A small robot's nose rests on two loose 10 mm plastic balls. Your part holds one ball and fixes it to the chassis.

Heights are from the floor. The chassis is a rigid plastic sheet from 7.5 to 10.5 mm, with a round hole 11.92 mm in diameter; the part goes in from below, by hand. The ball rolls in any direction at up to 0.8 m/s and must stay in when the robot is picked up. A pupil leaning on the nose can put 20 N on one ball. Floor panels have steps of 1 mm, which only the ball may touch.

Dust and hair get in, so the ball should come out for cleaning. Annual need: 4,000.

The ball has to snap in and out, so I mould the socket in polypropylene, which flexes without cracking and is slippery. The seat is 10.2 mm across and its mouth 9.7 mm, so the ball springs the lip open by 0.3 mm. The lip ends 2.6 mm above the floor, well over a 1 mm step.

Floor load goes up through the dome over the ball into a flange, 15 mm across and 1.2 mm thick, under the sheet. Leaning on the robot therefore seats the part more firmly. 20 N on the flange's ring of 64 mm² is 0.3 MPa.

The 12 mm body presses into the hole, and six crush ribs, 0.16 mm high, take up the tolerance. Walls are about 0.9 mm. Above the ball the body is an open cup that ends at 16 mm. In the mould, two slides form the skirt and draw back first, so the lip is free to spread off the core.

Only the ball's lowest 2.6 mm shows below the lip, where it tapers out of the fingers' grip, so under a closed dome it couldn't be got out for cleaning. The dome therefore has a 3 mm hole through its top: a 2.5 mm rod pushes the ball out from the open cup while fingers hold the flange against the sheet. The ball bears on the hole's rim and rides only 0.005 mm higher than under a closed dome. In the mould, the hole's pin stands on the ball's core, so any flash forms on the cup's side, clear of the ball.

The part in CadQuery (millimetres):

```python
"""Caster socket."""

import math
import cadquery as cq

DRAFT = 1
PLATE_T, PLATE_Z = 3, 7.5
DECK_Z = PLATE_Z + PLATE_T
CRUSH_RIB_D = 0.8
CASTER_D, CASTER_TOP, CASTER_WALL = 12, 16, 0.9
BALL_D, BALL_PLAY, LIP_D, LIP_Z = 10, 0.2, 9.7, 2.6
FLANGE_D, FLANGE_T, CASTER_FLOOR_Z = 15, 1.2, 9
CASTER_RIBS = 6
CASTER_RIB_H = 0.16
PUSH_HOLE_D = 3  # a 2.5 mm rod pushes the ball out through it


def slope(degrees):
    return math.tan(math.radians(degrees))


def crush_rib(length):
    """A mostly sunk round rib along z, with a point to lead it in."""
    return (
        cq.Workplane("XY")
        .circle(CRUSH_RIB_D / 2)
        .extrude(length)
        .faces(">Z")
        .edges()
        .chamfer(CRUSH_RIB_D * 0.4)
    )


r, seat_r = CASTER_D / 2, (BALL_D + BALL_PLAY) / 2
seat_z, flange_z = BALL_D - seat_r, PLATE_Z - FLANGE_T
throat_z = seat_z - math.sqrt(seat_r ** 2 - (LIP_D / 2) ** 2)
top_r = r - (CASTER_TOP - DECK_Z) * slope(DRAFT)

body = (
    cq.Workplane("XZ")
    .polyline([(0, LIP_Z), (r - 0.2, LIP_Z), (r + 0.1, flange_z), (FLANGE_D / 2, flange_z), (FLANGE_D / 2, PLATE_Z),
               (r, PLATE_Z), (r, DECK_Z), (top_r, CASTER_TOP - 0.3), (top_r - 0.3, CASTER_TOP),
               (top_r - CASTER_WALL + 0.1, CASTER_TOP), (top_r - CASTER_WALL, CASTER_FLOOR_Z), (0, CASTER_FLOOR_Z)])
    .close()
    .revolve(360, (0, 0, 0), (0, 1, 0))
)

rib = crush_rib(PLATE_T).val()
ribs = (
    cq.Workplane("XY", origin=(0, 0, PLATE_Z))
    .polarArray(r + CASTER_RIB_H - CRUSH_RIB_D / 2, 0, 360, CASTER_RIBS)
    .eachpoint(lambda loc: rib.moved(loc), True)
)

seat = cq.Workplane("XY", origin=(0, 0, seat_z))
dome = seat.sphere(seat_r + CASTER_WALL, angle1=30, angle2=90)
ball = seat.sphere(seat_r)
push_hole = seat.circle(PUSH_HOLE_D / 2).extrude(CASTER_TOP - seat_z)

mouth = (
    cq.Workplane("XZ")
    .polyline([(0, LIP_Z), (BALL_D / 2 + 0.1, LIP_Z), (LIP_D / 2, LIP_Z + 0.5),
               (LIP_D / 2, throat_z + 0.5), (0, throat_z + 0.5)])
    .close()
    .revolve(360, (0, 0, 0), (0, 1, 0))
)

result = body.union(ribs).union(dome).cut(ball).cut(push_hole).cut(mouth)
```
